The bucket of a toy excavator must scoop and carry 40 g of dry sand, feel solid in the hand, keep its edges in gravel and weigh no more than 90 g, because its weight tips the machine; 200,000 are needed a year. Measured from its pivot, with x towards the machine, y up and z across, it hangs on a knurled 2.5 mm steel pin at (0, 0) from an arm 12 mm wide and is curled by a link 12.2 mm wide on an equal pin at (-18, -4.5), both centred on z 0. With the teeth about 60 mm from the pivot, a push of 20 N there puts about 70 N into the link.

Solid feel and edges that last in gravel point to metal, and this volume to die-cast zinc. The weight limit then sets the walls: 1.2 mm at the back and in the rear of the cheeks, about 1.6 mm at their front. I estimate 78 g.

The bucket is 47 mm wide at the mouth and holds about 52 cm³ up to the edges of its cheeks, while 40 g of sand fills some 25 cm³. It narrows towards its back by 1° a side, so it leaves the die along its mouth. Five teeth, about 5 mm wide and 10 mm apart, end in blunt 0.7 mm tips.

Two ears, 2 mm thick at the pivot, start 6.3 mm from the middle and clear both arm and link. Their pin holes lie across the draw. Drilling them together in a jig avoids slides and keeps them in line; at 2.45 mm they grip the 2.5 mm pins.

Grooves 0.35 mm deep in the back suggest wear strips and leave 0.85 mm of wall there. Paint finishes the casting.

CAD program (FreeCAD, mm):

```python
"""Bucket."""

import math
import FreeCAD as App
import Part
from FreeCAD import Vector

DRAFT = 1
CORE_DRAFT = 0.6
KNURLED_DRILL = 2.45
BUCKET_PIVOT = (-52.5, -49.5)
BUCKET_PIN = (-70.5, -54)
BUCKET_HALF, BUCKET_WALL, BUCKET_EAR, TOOTH_WIDTH = 23.5, 1.2, (6.3, 8.3), 5
BUCKET_MOUTH, LIP, TOOTH_POINT = [(0.6, 2), (1.6, -26, 45), (16.5, -50)], (16.5, -54.1), (24.5, -54)


def polar(r, angle, about=(0, 0)):
    return about[0] + r * math.cos(math.radians(angle)), about[1] + r * math.sin(math.radians(angle))


def bearing(a, b):
    return math.degrees(math.atan2(b[1] - a[1], b[0] - a[0]))


def plus(a, b):
    return a[0] + b[0], a[1] + b[1]


def minus(a, b):
    return a[0] - b[0], a[1] - b[1]


def polygon(corners):
    """Straight lines through corners (x, y) or (x, y, radius)."""
    points, edges, ends = [Vector(c[0], c[1], 0) for c in corners], [], []
    for k, (corner, p) in enumerate(zip(corners, points)):
        if len(corner) > 2 and corner[2]:
            u, v = (points[k - 1] - p).normalize(), (points[(k + 1) % len(points)] - p).normalize()
            half = u.getAngle(v) / 2
            run, rise = corner[2] / math.tan(half), corner[2] / math.sin(half) - corner[2]
            ends.append((p + u * run, p + (u + v).normalize() * rise, p + v * run))
        else:
            ends.append((p,))
    for k, end in enumerate(ends):
        if len(end) > 1:
            edges.append(Part.Arc(*end).toShape())
        edges.append(Part.LineSegment(end[-1], ends[(k + 1) % len(ends)][0]).toShape())
    return Part.Face(Part.Wire(edges))


def wrap(circles, grow=0):
    """The outline that a belt takes round circles (x, y, r), grown all round."""
    circles = [(x, y, r + grow) for x, y, r in circles]
    normals = [bearing(a, b) - math.degrees(math.acos((a[2] - b[2]) / math.dist(a[:2], b[:2]))) for a, b in zip(circles, circles[1:] + circles[:1])]
    edges = []
    for k, c in enumerate(circles):
        start, end, following = normals[k - 1], normals[k], circles[(k + 1) % len(circles)]
        sweep = (end - start) % 360 - 360 * (c[2] < 0)
        if c[2]:
            edges.append(Part.Arc(*(Vector(*polar(c[2], start + sweep * part, c), 0) for part in (0, 0.5, 1))).toShape())
        edges.append(Part.LineSegment(Vector(*polar(c[2], end, c), 0), Vector(*polar(following[2], end, following), 0)).toShape())
    return Part.Face(Part.Wire(edges))


def prism(sketch, z0, z1, on=App.Placement()):
    """The sketch, laid at z0 and extruded to z1."""
    solid = sketch.translated(Vector(0, 0, z0)).extrude(Vector(0, 0, z1 - z0))
    return solid.transformed(on.toMatrix())


ACROSS = App.Placement(Vector(0, 0, 0), App.Rotation(Vector(1, 0, 0), 90))  # sketches in (x, z); their depth runs down, toward -Y


def bucket_section(inset):
    """The bucket's side view, run on past its mouth."""
    return wrap([(30, -4.6, 2), (-8.3, -8.2, 1.8), (-15.6, -14.2, -1.8), (-18.9, -27, 10.5), (-2.2, -26.8, 27), (30, -52.7, 2)], -inset)


def bucket_plan(half):
    """The width of the bucket, which narrows toward its back."""
    lean = math.tan(math.radians(DRAFT))
    return prism(polygon([(x, way * (half + (x - 16) * lean)) for x, way in ((-35, -1), (35, -1), (35, 1), (-35, 1))]), -20, 70, on=ACROSS)


def beyond_mouth():
    return prism(polygon([(BUCKET_MOUTH[0][0], 90), *BUCKET_MOUTH, (LIP[0], -90), (90, -90), (90, 90)]), -90, 90)


def bucket_room():
    return prism(bucket_section(BUCKET_WALL), -30, 30).common(bucket_plan(BUCKET_HALF - 0.4 - BUCKET_WALL))


drilled = True

pin = minus(BUCKET_PIN, BUCKET_PIVOT)
bucket = prism(bucket_section(0), -30, 30).common(bucket_plan(BUCKET_HALF))
behind_cheek = polygon([(-17, -10), (-17, -18.6), (-7, -19.5, 14), (5.4, -56), (-35, -56), (-35, -10)])
bucket = bucket.cut(prism(behind_cheek, -30, 30).cut(bucket_plan(BUCKET_HALF - 0.4)))
bucket = bucket.cut(beyond_mouth())
ear = wrap([(0, 1, 5.3), (-17.6, -4, 5.2), (-21.8, -21, 1), (-1.6, -6.4, 1)])
lean, (inner, outer) = 23 * math.tan(math.radians(0.5)), BUCKET_EAR
for way in (1, -1):
    taper = polygon([(x, way * z) for x, z in ((-23, inner + lean), (0, inner), (6, inner + 0.1), (6, outer - 0.1), (0, outer), (-23, outer - lean))])
    bucket = bucket.fuse(prism(ear, -10, 10).common(prism(taper, -10, 25, on=ACROSS)))
bucket = bucket.removeSplitter().cut(bucket_room())

# Grooves between the wear strips
groove = polygon([(-35, -60), (17, -60), (17, -30), (-17.5, -30), (-17.5, -15.5), (-35, -15.5)]).cut(bucket_section(0.35))
groove = max(groove.Faces, key=lambda face: face.Area)
for z in (-14.4, -4.8, 4.8, 14.4):
    bucket = bucket.cut(prism(groove, z - 0.45, z + 0.45))

tooth = polygon([(-12.5, -51.3), (-12.5, -51), (19, -51.7, 3), plus(TOOTH_POINT, (0, 0.7)), TOOTH_POINT, LIP, (0, -53.4)])
root = (TOOTH_WIDTH + 0.6) / 2
tip = root - (25 + 13) * math.tan(math.radians(CORE_DRAFT))
for z in (-20, -10, 0, 10, 20):
    plan = polygon([(-13, z - root), (25, z - tip), (25, z + tip), (-13, z + root)])
    bucket = bucket.fuse(prism(tooth, -30, 30).common(prism(plan, 45, 60, on=ACROSS)))
bucket = bucket.removeSplitter()

cutter = polygon([(10.5, -53.9), LIP, TOOTH_POINT, plus(TOOTH_POINT, (0, 0.7)), (21.5, -51.3, 3), (16.5, -49.4), (10.5, -50.4)])
for way in (1, -1):
    plan = polygon([(x, way * (BUCKET_HALF + z)) for x, z in ((10, -1.5), (25, -1.2), (25, 0.3), (LIP[0], 0.5), (10, 0.35))])
    bucket = bucket.fuse(prism(cutter, -30, 30).common(prism(plan, 45, 60, on=ACROSS)))
bucket = bucket.removeSplitter()

if drilled:
    for x, y in ((0, 0), pin):
        bucket = bucket.cut(Part.makeCylinder(KNURLED_DRILL / 2, 20, Vector(x, y, -10)))

result = bucket.removeSplitter()
Part.show(result)
```
